Two of these per drone, 100 a year, each tie a pair of rubber feet to the belly. Positions in mm: x fore and aft from the part's middle, y from the aircraft's centre plane, z up from the belly's lowest line.

- Belly: rises 1 at y ±36, 4 at y ±51 and 9 at y ±60.
- Feet: centred at y ±36, 85 long in x and 28 wide in y. Each has a groove across its top, 34.3 wide in x, with its floor at z -2.
- An M4 screw comes up through each foot at y ±36 into the body. There a Ø8 metal spacer ends at z 0.
- Hard landing on one pair of feet: 307 N each, upward.
- The part is exposed to grass, grit and rain.

The bracket lies in the feet's grooves and spreads their push on to two small spacers. A strap of 2 mm 5052 sheet fills the space between groove floor and spacers. It is laser-cut, bent and anodised black against weather.

It is 34 wide between the feet, so at y ±22 it just fits the grooves' inner ends and limits how far the feet can turn. From y 22 it narrows to 21 near the ends. Holes of Ø4.5 take the screws.

On landing the rubber presses on both sides of each spacer. Half of 307 N at 7 mm is 1.07 N m, and the 21 mm of metal beside the hole has 14 mm³: 76 MPa, against a yield near 190.

Beyond the feet both tips turn up 30° for 9 mm beside the rising belly. Their end edges stand 5 mm higher than the flat part, away from the grass.

The part in FreeCAD (millimetres):

```python
"""Leg bracket. Here z = 0 is the underside of its flat part, which lies at z -2 from the belly's lowest line."""

import math

import FreeCAD as App
import Part
from FreeCAD import Vector

CLEAR = {2: 2.4, 3: 3.4, 4: 4.5, 5: 5.5}  # clearance holes by thread
FOOT_Y = 36
FOOT_W = 28
BRACKET_T, BRACKET_W, BRACKET_TIP_W, BRACKET_FLAT, BRACKET_TIP, BRACKET_ANGLE = 2, 34, 21, 51, 9, 30


def bracket_outline(reach):
    """The leg bracket seen from below, out to y = reach."""
    side = [(BRACKET_W / 2, FOOT_Y - FOOT_W / 2), (BRACKET_TIP_W / 2, BRACKET_FLAT - 7), (BRACKET_TIP_W / 2, reach)]
    side = [*((x, -y) for x, y in side[::-1]), *side]
    return [*side, *((-x, y) for x, y in side[::-1])]


points = [Vector(x, y, 0) for x, y in bracket_outline(BRACKET_FLAT)]
bracket = Part.Face(Part.makePolygon([*points, points[0]])).extrude(Vector(0, 0, BRACKET_T))
for y in (-FOOT_Y, FOOT_Y):
    bracket = bracket.cut(Part.makeCylinder(CLEAR[4] / 2, BRACKET_T + 2, Vector(0, y, -1)))

angle = math.radians(BRACKET_ANGLE)
ends = []
for side in (-1, 1):
    x, y = BRACKET_TIP_W / 2, side * BRACKET_FLAT
    corners = [Vector(-x, y, 0), Vector(x, y, 0), Vector(x, y, BRACKET_T), Vector(-x, y, BRACKET_T)]
    end = Part.Face(Part.makePolygon([*corners, corners[0]]))
    center, axis = Vector(0, y, 2 * BRACKET_T), Vector(side, 0, 0)
    ends.append(end.revolve(center, axis, BRACKET_ANGLE))
    along = Vector(0, side * math.cos(angle), math.sin(angle))
    ends.append(end.rotated(center, axis, BRACKET_ANGLE).extrude(along * BRACKET_TIP))

result = bracket.multiFuse(ends).removeSplitter()
Part.show(result)
```
